Clamps a replaceable spray tip to the valve of a crop-spraying drone.

- Tip: standard flat fan, flange 15 mm across and 2.5 mm thick, nose 12.2 mm across, pointing down.
- Valve: male M18 × 1 thread, 8.3 mm long, around the outlet. Below the thread the outlet runs on plain, 15 mm across, for 2.7 mm. The flange seals on the outlet's end.
- Datum for both: the common axis.
- Pressure: 5 bar behind the tip.
- The user changes tips in the field with wet gloves and no tools.
- Farm chemicals, sun, 0 to 45 °C.
- 32,000 pieces a year.

Five bar on a 15 mm circle pushes the tip down with 88 N. Over about 8 mm of M18 thread that is well under 1 MPa, so strength doesn't decide the material. Chemicals and price do, and both favour moulded polypropylene. It must be a UV-stabilised grade, because plain polypropylene turns brittle in the sun.

The floor under the flange is 2.5 mm thick, with a 12.6 mm hole for the tip's nose. Above it the bore is moulded plain, about 16 mm wide, then bored to 17 mm and tapped M18 × 1 to a depth of 9.5 mm. This saves an unscrewing core in the mould, and the thread is longer than the valve's. About 2.8 mm of wall remains outside the thread.

Gloved fingers need something to push against, so two wings bring the span to 41 mm. Six round ribs between them give grip for the first turns.

CAD program (CadQuery, mm):

```python
"""Nozzle cap. z = 0 bears under the 15 mm flange of a standard flat-fan tip."""

import math
import cadquery as cq

SIDES = (-1, 1)


def cos(degrees):
    return math.cos(math.radians(degrees))


def sin(degrees):
    return math.sin(math.radians(degrees))


def tan(degrees):
    return math.tan(math.radians(degrees))


def circle_of(diameter, count, start=0):
    return [(diameter / 2 * cos(start + k * 360 / count), diameter / 2 * sin(start + k * 360 / count)) for k in range(count)]


def rounded(length, width, radius, inset=0):
    """A rectangle with round corners, drawn in by the inset."""
    return cq.Sketch().rect(length - 2 * inset, width - 2 * inset).vertices().fillet(radius - inset)


def turned(*profile):
    """A profile of (radius, z) revolved about the z axis."""
    return cq.Workplane("XZ").polyline(profile).close().revolve(360, (0, 0, 0), (0, 1, 0))


THREAD_PITCH = 1
RUN_OUT = 2  # a blind hole is drilled so much deeper than it is tapped

cap = turned((6.3, 0), (7.9, 0), (8.05, 13), (11.9, 13), (11.5, -1), (10.5, -2.5), (6.3, -2.5))

for side in SIDES:
    wing = (
        cq.Workplane("XY", origin=(0, side * 15.5, 13))
        .placeSketch(
            rounded(4, 10, 1.5),
            rounded(4, 10, 1.5, inset=13 * tan(2)).moved(cq.Location((0, 0, -13))),
        )
        .loft(ruled=True)
        .faces("<Z")
        .edges()
        .fillet(1)
    )
    cap = cap.union(wing)

# Round bosses that narrow downward
peg = cq.Solid.makeCone(2, 2 - 12 * tan(2), 12, cq.Vector(0, 0, 13), cq.Vector(0, 0, -1))
pegs = cq.Workplane("XY").pushPoints([p for p in circle_of(23, 8) if abs(p[0]) > 1]).eachpoint(peg)
cap = cap.union(pegs)

# Blind tapped hole, M18 x 1, 9.5 deep from the top
core = (18 - THREAD_PITCH) / 2
tapped = 13 - 9.5
drilled = tapped - RUN_OUT
cap = cap.cut(
    turned((0, 13.5), (9, 13.5), (9, tapped), (core, tapped), (core, drilled), (0, drilled - core / tan(59)))
)

result = cap
```
